- The small pulley between two belt stages of a robot's tool axis.
- It drives a 9 mm wide 3GT belt with 18 teeth; peak pull 175 N, so 1.5 N m.
- Datum: its lower face, which rests on the head of an 8 mm shaft.
- A 64-tooth wheel sits round it from 0 to 8 mm and passes it the torque. The wheel's bore is 12 mm.
- The 9 mm belt's track runs from 8 to 18.
- A steel rim, 12 mm bore and 1 mm thick, guides the belt's upper edge.
- From 19.9 up stands a ball bearing whose inner ring is 10.6 mm across. Only that ring may be touched.
- The whole stack is clamped along the shaft.
- 400 yearly.

Eighteen teeth make it 16.4 mm across. Over an 8 mm bore, that leaves 3 mm of metal under the 1.14 mm deep grooves, and a keyway 1.4 mm deep would take almost half of it. So the torque comes in from outside: the wheel is pressed onto a knurled hub 12.06 mm across and 8 long. At 1.5 N m that joint carries 1.5 / 0.006 = 250 N round its edge.

The toothed track is 10 mm long for the 9 mm belt. Its lower edge runs against the wheel; above it, a short seat takes the pressed rim. The last 0.6 mm is turned down to 10.4 mm, so only the bearing's inner ring is clamped.

It starts as 3GT pulley bar in 6061, so turning leaves the teeth just where they are wanted.

CAD program (CadQuery, mm):

```python
"""Idler pinion. The wheel is pressed onto its hub. That seat is knurled; the knurl is drawn plain.

The lower face, the brief's datum, lies at z = 8 here; up is +z.
"""

import math
import cadquery as cq

EDGE = 0.5
IDLER_BEARING = dict(bore=8, outer=16, seat=15.99, wide=5, flange=18, lip=1.1, lands=(5.3, 5.9))  # F688; the radii of its rings' lands
MOUNT_Z = 29
BELT_PITCH = 3
BELT_CORD = 0.38
GROOVE = dict(deep=1.14, bottom=0.85, flank=1.52, tip=0.25, play=0.01)  # the 3GT form: depth, three radii, and play a side
J4_SECOND_TEETH = (18, 60)
J4_FIRST_Z = (8, 15)
J4_SECOND_Z = (16, 26)
IDLER_SEAT = 12
RIM = 1
PRESS = {IDLER_SEAT: 0.06}  # twice IT8
MOUNT_TOP = 50


def chamfered(profile):
    """The corners of a profile of (r, z) or (r, z, chamfer)."""
    points = []
    for before, (r, z, *size), after in zip(profile[-1:] + profile[:-1], profile, profile[1:] + profile[:1]):
        here = cq.Vector(r, z)
        points += [here + (cq.Vector(*p[:2]) - here).normalized() * size[0] for p in (before, after)] if size else [here]
    return [(p.x, p.y) for p in points]


def pulley_d(teeth):
    return teeth * BELT_PITCH / math.pi - 2 * BELT_CORD


def groove_arcs(teeth):
    """One 3GT groove on +x, counter-clockwise, as arcs (start, middle, end): tip radius, flank, bottom, flank, tip radius."""
    r, sunk, flank_r = pulley_d(teeth) / 2, GROOVE["deep"] - GROOVE["bottom"], GROOVE["flank"] + GROOVE["play"]
    bottom_centre = cq.Vector(r - sunk, 0)
    flank_centre = cq.Vector(r, -math.sqrt((GROOVE["flank"] - GROOVE["bottom"]) ** 2 - sunk ** 2))
    a, b, c = r - GROOVE["tip"], flank_centre.Length, flank_r + GROOVE["tip"]
    tip_angle = math.atan2(flank_centre.y, flank_centre.x) + math.acos((a * a + b * b - c * c) / (2 * a * b))
    tip_centre = cq.Vector(a * math.cos(tip_angle), a * math.sin(tip_angle))
    low, high = (flank_centre + (centre - flank_centre).normalized() * flank_r for centre in (bottom_centre, tip_centre))

    def arc(start, end, centre):
        return start, centre + (start + end - centre * 2).normalized() * (start - centre).Length, end

    side = [arc(low, high, flank_centre), arc(high, tip_centre.normalized() * r, tip_centre)]
    other = [tuple(cq.Vector(p.x, -p.y) for p in points[::-1]) for points in side[::-1]]
    return [*other, arc(cq.Vector(low.x, -low.y), low, bottom_centre), *side]


def tooth_gaps(teeth, z):
    """The grooves of a 3GT timing pulley."""
    arcs = groove_arcs(teeth)
    start, end = arcs[0][0], arcs[-1][-1]
    gap = cq.Workplane("XY", origin=(0, 0, z[0])).moveTo(start.x, start.y)
    for _, middle, stop in arcs:
        gap = gap.threePointArc((middle.x, middle.y), (stop.x, stop.y))
    gap = (
        gap.lineTo(end.x * 1.05, end.y * 1.05)
        .lineTo(start.x * 1.05, start.y * 1.05)
        .close()
        .extrude(z[1] - z[0])
        .val()
    )
    return cq.Workplane("XY").polarArray(0, 180 / teeth, 360, teeth).eachpoint(lambda loc: gap.moved(loc))


BEARINGS_Z = (MOUNT_Z - IDLER_BEARING["lip"], MOUNT_TOP)
IDLER_FIT = (IDLER_SEAT + PRESS[IDLER_SEAT]) / 2
IDLER_PINION = [(IDLER_BEARING["bore"] / 2, J4_FIRST_Z[0], 0.3), (IDLER_FIT, J4_FIRST_Z[0], EDGE), (IDLER_FIT, J4_SECOND_Z[0]),
                (pulley_d(J4_SECOND_TEETH[0]) / 2, J4_SECOND_Z[0]), (pulley_d(J4_SECOND_TEETH[0]) / 2, J4_SECOND_Z[1]),
                (IDLER_FIT, J4_SECOND_Z[1]), (IDLER_FIT, J4_SECOND_Z[1] + RIM + 0.3, 0.2), (5.2, J4_SECOND_Z[1] + RIM + 0.3), (5.2, BEARINGS_Z[0]),
                (IDLER_BEARING["bore"] / 2, BEARINGS_Z[0], 0.3)]


def pulley(profile, teeth, belt_z):
    return (
        cq.Workplane("XZ")
        .polyline(chamfered(profile))
        .close()
        .revolve(360, (0, 0), (0, 1))
        .cut(tooth_gaps(teeth, belt_z))
    )


result = pulley(IDLER_PINION, J4_SECOND_TEETH[0], J4_SECOND_Z)
```
